Air leaves a vacuum robot's filter through a duct and enters the fan from below. The joint between the two must not leak, since the fan pulls 10 kPa and any leak there is suction lost at the floor.

The duct ends in a flat roof with a 30 mm hole; round it the flat is about 38 mm across at its narrowest. The fan's flat underside lies 2.1 mm above, with an inlet of 28 mm on the same axis, and is flat out to 54 mm. The fan hangs on three soft rubber mounts, turns at 50,000 rpm, and must neither be lifted off them nor pass its hum into the duct.

The air is filtered, dry and at most warm. One per robot, 300,000 a year.

The seal has to fill a gap that moves a little, with hardly any force, so I use closed-pored foam and not solid rubber. Rubber would push the fan up on its soft mounts and carry its hum across.

- It is 3 mm thick when free. The 2.1 mm gap squeezes it by 30%, which leaves enough spring to follow the fan as it shakes.
- The bore is 30 mm, level with the duct's hole, so no foam hangs into the air stream.
- The outside is 38 mm, which uses the whole flat and gives a sealing band 4 mm wide.

A plain ring of constant thickness is cut from sheet on a steel-rule die, the cheapest tool there is. It is glued to the duct's roof before the fan goes on, so that it cannot slip out of sight during assembly.

The model, in build123d:

```python
"""Fan gasket."""

from build123d import *

DRAFT = 1
CUT = Mode.SUBTRACT
FAN_SEAL = (38, 30, 3)


def discs(d, *spots):
    with BuildSketch() as sketch:
        with Locations(*spots or [(0, 0)]):
            Circle(d / 2)
    return sketch.sketch


def prism(outline, start, end, draft=0, on=Plane.XY):
    """An outline extruded from one level to another; it narrows by the draft as it goes."""
    with BuildPart() as feature:
        extrude(outline, abs(end - start), dir=(0, 0, 1), taper=draft)
        if end < start:
            mirror(about=Plane.XY, mode=Mode.REPLACE)
    return on.offset(start).location * feature.part


def pad(outline, start, end, draft=DRAFT, on=Plane.XY):
    add(prism(outline, start, end, draft, on))


def pocket(outline, start, end, draft=DRAFT, on=Plane.XY):
    add(prism(outline, start, end, draft, on), mode=CUT)


def holes(d, spots, start, end, on=Plane.XY):
    pocket(discs(d, *spots), start, end, 0, on)


def ring(outside, inside, thick):
    with BuildPart() as washer:
        pad(discs(outside), 0, thick, 0)
        if inside:
            holes(inside, [(0, 0)], 0, thick)
    return washer.part


result = ring(*FAN_SEAL)
```
